The drive-side wall of a jaw crusher ties its front and rear castings together and carries one end of the shaft. Positions (x, z) are in mm from the floor under the shaft, x forward.

- Round bosses of 249.72 mm enter it at (1694, 2017), (1624, 1373), (1554, 729), (-510, 1509) and (-827, 959). They stand out 59 mm, the last 3 mm a lead-in, and are true to 0.25 mm. The front three enter together, then the rear two. The upper rear one brings 1.39 MN, the lower rear one 1.18 MN, the lowest front one 1.42 MN.
- Fifteen M64 bolts only clamp.
- Two 80 mm tie rods pass through it. Four 30 mm pins and eight of the M64 bolts hold two feet to its outside, and seven M30 bolts hold a wear lining to its inside. Two 25 t shackles on it help to lift the crusher. Chute, guards, window cover and electrics are screwed on.
- A bearing housing of 800 mm, centred at (0, 2460), is lowered in with the shaft. It presses mainly down, with 1.95 MN. Its 1024 mm flange has six M42 bolts at 463 mm radius.
- A setting wedge, 168 x 120 mm, enters near (-513, 1144), where its pocket slopes 30 degrees.
- The stress-relieving furnace is 4 m deep and 2.5 m wide.
- 24 a year, outdoors.

The crushing force passes through this wall in its own plane, so a flat plate is enough. I use 60 mm S355, flame-cut to 3503 x 2100 mm. It is relieved flat, before machining, so that the bores stay true.

Five 250 mm bores carry the shear. The lowest front one sees 1,420,000 / (250 x 56) = 101 MPa, the upper rear one 1,390,000 / (250 x 56) = 99 MPa. They are bored in one set-up, true to 0.25 mm. Bosses and bores at their worst would want 0.5 mm of play, so entry with 0.28 mm is to be tested. The bolts get 66 mm holes, since they only clamp.

The shaft's seat is a half circle open at the top. The housing can be lowered straight in, and the load presses it down at 1,950,000 / (800 x 58) = 42 MPa. A land 1040 mm across gives its flange a true face.

A slot of 435 x 145 mm, sloped with the pocket, lets the wedge through.

The part in CadQuery (millimetres):

```python
"""Far side plate."""

import math
import cadquery as cq

SIDE_T = 60
SIDE_REAR, SIDE_FRONT, SIDE_BOTTOM, SHAFT_Z = -1295, 2085, 360, 2460
SADDLE_D, SADDLE_LEAD, LAND_D, LAND_DEEP = 800, 15, 1040, 2
SADDLE_BOLT_R, SADDLE_BOLT_ANGLES = 463, (12, 43, 75, 105, 137, 168)  # below the horizontal
BOSS_D = 250
FRAME_HOLE = 66
FRONT_BOSSES = [(1694, 2017), (1624, 1373), (1554, 729)]  # the lowest lies under the foot
POST_BOLTS = [(1713, 2262), (1654, 1696), (1589, 1090), (1540, 497)]
FLANGE_BOLTS = [(2003, z) for _, z in POST_BOLTS]
FOOT_ONLY_BOLTS = [(-1209, 491), (-846, 491)]
FOOT_PINS, FOOT_PIN_D = [(-1214, 767), (-847, 587), (1639, 494), (2010, 793)], 30
CHEEK_BOLTS = [(743, 2205), (1235, 2243), (827, 1668), (1221, 1696), (918, 1211), (1186, 1228), (1092, 665)]
CHUTE_BOLTS = [(997, 2382), (1874, 2382)]
GUARD_X, GUARD_Z, GUARD_HOLES = 867, 1423, (136, 262)  # four-bolt patterns of the outriggers
APRON_HOLES = [(x, 498) for x in (247, 330, 590, 938)]
JACK_HOLE = (2007, 1306)
SEAT_OVAL, DIE_OVAL = (240, 690), (509, 1899)
SHACKLES = [(-786, 2406), (2150, 2395)]
TIE_RODS, TIE_LEAN = [(-611, 2312), (292, 1882)], (0, 30)
TIE_HOLE = 130
HORSESHOE_SCREWS = [(-30, 111), (30, 111)]
WINDOW_AT, POCKET_SLOPE, WINDOW = (-513, 1144), 30, (435, 145)
REAR_BOSSES = [(-180, 317), (-180, -317)]
REAR_BOLTS = [(-532, 398), (65, 398), (-631, 0), (-532, -398), (65, -398)]
COVER_X = 22
COVER_PITCH = 200
SPARE_HOLE_X = -82
SPARE_BOLT_X = -146
GUARD_STAY = (-850, 1950)
STOP_BUTTON, STOP_BUTTON_SCREWS = (-1150, 1300), [(-20, -27), (20, 27)]
CORD_CLIP_Z = (1050, 500)
PTC_CLIP_Z = 850
FRAME_EARTH = (-1000, 1720)
SENSOR_BOX_AT = (-660, 2030)
SENSOR_BOX_SCREWS = [(-55, 20), (55, -20)]
LEAD_CLIP_X = -565
TWIN_CLIP = (-490, 2210)
TRUNK_CLIPS, LOW_TRUNK_CLIP = [(-745, 250), (-745, -100)], (-1262, 900)  # the upper two are counted along the rear frame
EDGE_BREAK = 0.25  # ground by hand on the cut edges of pieces that are too long to tumble
SIDES = (-1, 1)
PITCH = {4: 0.7, 6: 1, 10: 1.5, 16: 2}


def swung(point, angle, origin=(0, 0)):
    """A point (x, z) turned from x toward z, then counted from origin."""
    c, s = math.cos(math.radians(angle)), math.sin(math.radians(angle))
    return (origin[0] + point[0] * c - point[1] * s, origin[1] + point[0] * s + point[1] * c)


def on_rear(point):
    return swung(point, -POCKET_SLOPE, WINDOW_AT)


SHAFT_AT = (0, SHAFT_Z)


def drill(body, plane, origin, points, d, depth):
    """Drills from the plane at origin; a negative depth runs against its normal."""
    return body.cut(cq.Workplane(plane, origin=origin).pushPoints(points).circle(d / 2).extrude(depth))


def tap(body, plane, origin, way, points, d, depth):
    """A blind thread, with its core drilled three pitches deeper."""
    body = drill(body, plane, origin, points, d, way * depth)
    return drill(body, plane, origin, points, d - PITCH[d], way * (depth + 3 * PITCH[d]))


def grid(wide, high, middle=(0, 0)):
    return [(middle[0] + i * wide / 2, middle[1] + k * high / 2) for i in SIDES for k in SIDES]


# The inner face lies on y = 0, the outer one on y = SIDE_T
plate = (
    cq.Workplane("XZ")
    .moveTo(SADDLE_D / 2, SHAFT_Z)
    .threePointArc((0, SHAFT_Z - SADDLE_D / 2), (-SADDLE_D / 2, SHAFT_Z))
    .lineTo(-838, SHAFT_Z)
    .lineTo(-838, 2385)
    .lineTo(-775, 2260)
    .lineTo(SIDE_REAR, 1282)
    .lineTo(SIDE_REAR, SIDE_BOTTOM)
    .lineTo(SIDE_FRONT, SIDE_BOTTOM)
    .lineTo(SIDE_FRONT, 2215)
    .lineTo(2208, 2365)
    .lineTo(2208, SHAFT_Z)
    .close()
    .extrude(-SIDE_T)
)

rounded = [
    (SIDE_FRONT, 2215, 60),
    (2208, 2365, 60),
    (2208, SHAFT_Z, 58),
    (-838, SHAFT_Z, 52),
    (-838, 2385, 52),
    (-775, 2260, 80),
    (SIDE_REAR, 1282, 60),
    (-SADDLE_D / 2, SHAFT_Z, SADDLE_LEAD),  # the two corners of the saddle, to lead the housing in
    (SADDLE_D / 2, SHAFT_Z, SADDLE_LEAD),
]
for x, z, r in rounded:
    plate = plate.edges(cq.selectors.NearestToPointSelector((x, SIDE_T / 2, z))).fillet(r)

plate = plate.cut(
    cq.Workplane("XZ")
    .moveTo(*SEAT_OVAL).slot2D(270, 152)
    .moveTo(*DIE_OVAL).slot2D(204, 122, 90)
    .moveTo(*WINDOW_AT).slot2D(*WINDOW, -POCKET_SLOPE)
    .extrude(-SIDE_T)
)

frame_bolts = POST_BOLTS + FLANGE_BOLTS + FOOT_ONLY_BOLTS + [on_rear(p) for p in REAR_BOLTS]
holes = [
    (FRONT_BOSSES + [on_rear(p) for p in REAR_BOSSES], BOSS_D),
    (frame_bolts, FRAME_HOLE),
    ([swung((SADDLE_BOLT_R, 0), -a, SHAFT_AT) for a in SADDLE_BOLT_ANGLES], 45),
    (TIE_RODS, TIE_HOLE),
    (SHACKLES, 54),
    (CHEEK_BOLTS, 33),
    (FOOT_PINS, FOOT_PIN_D),
    (CHUTE_BOLTS, 48),  # these and all that follow are tapped
    ([JACK_HOLE], 30),
    ([on_rear((x, k * COVER_PITCH / 2)) for x in (COVER_X, SPARE_HOLE_X, SPARE_BOLT_X) for k in SIDES], 24),
    ([swung(p, -lean, rod) for rod, lean in zip(TIE_RODS, TIE_LEAN) for p in HORSESHOE_SCREWS], 20),
    (APRON_HOLES + [p for k in SIDES for p in grid(*GUARD_HOLES, (k * GUARD_X, GUARD_Z))], 20),
]
inner, outer = (0, 0, 0), (0, SIDE_T, 0)
for points, d in holes:
    plate = drill(plate, "XZ", outer, points, d, SIDE_T)
plate = drill(plate, "XZ", outer, [SHAFT_AT], LAND_D, LAND_DEEP)  # machined land for the housing's flange

# Plane, origin, way along its normal, places, size and depth: for the electrics and the guard's stay
small_threads = [
    ("XZ", outer, 1, [(STOP_BUTTON[0] - x, STOP_BUTTON[1] + z) for x, z in STOP_BUTTON_SCREWS], 4, 11),
    ("YZ", (SIDE_REAR, 0, 0), 1, [(SIDE_T / 2, z) for z in (*CORD_CLIP_Z, PTC_CLIP_Z)], 6, 14),
    ("XY", (0, 0, SHAFT_Z), -1, [(LEAD_CLIP_X, SIDE_T / 2)], 6, 14),
    ("XZ", inner, -1, [TWIN_CLIP, LOW_TRUNK_CLIP, *map(on_rear, TRUNK_CLIPS)], 6, 14),
    ("XZ", inner, -1, [swung(p, 0, SENSOR_BOX_AT) for p in SENSOR_BOX_SCREWS], 4, 11),
    ("XZ", outer, 1, [FRAME_EARTH], 10, 20),
    ("XZ", outer, 1, [GUARD_STAY], 16, 42),
]
for threads in small_threads:
    plate = tap(plate, *threads)

result = plate.faces("<Y or >Y").edges().chamfer(EDGE_BREAK)
```
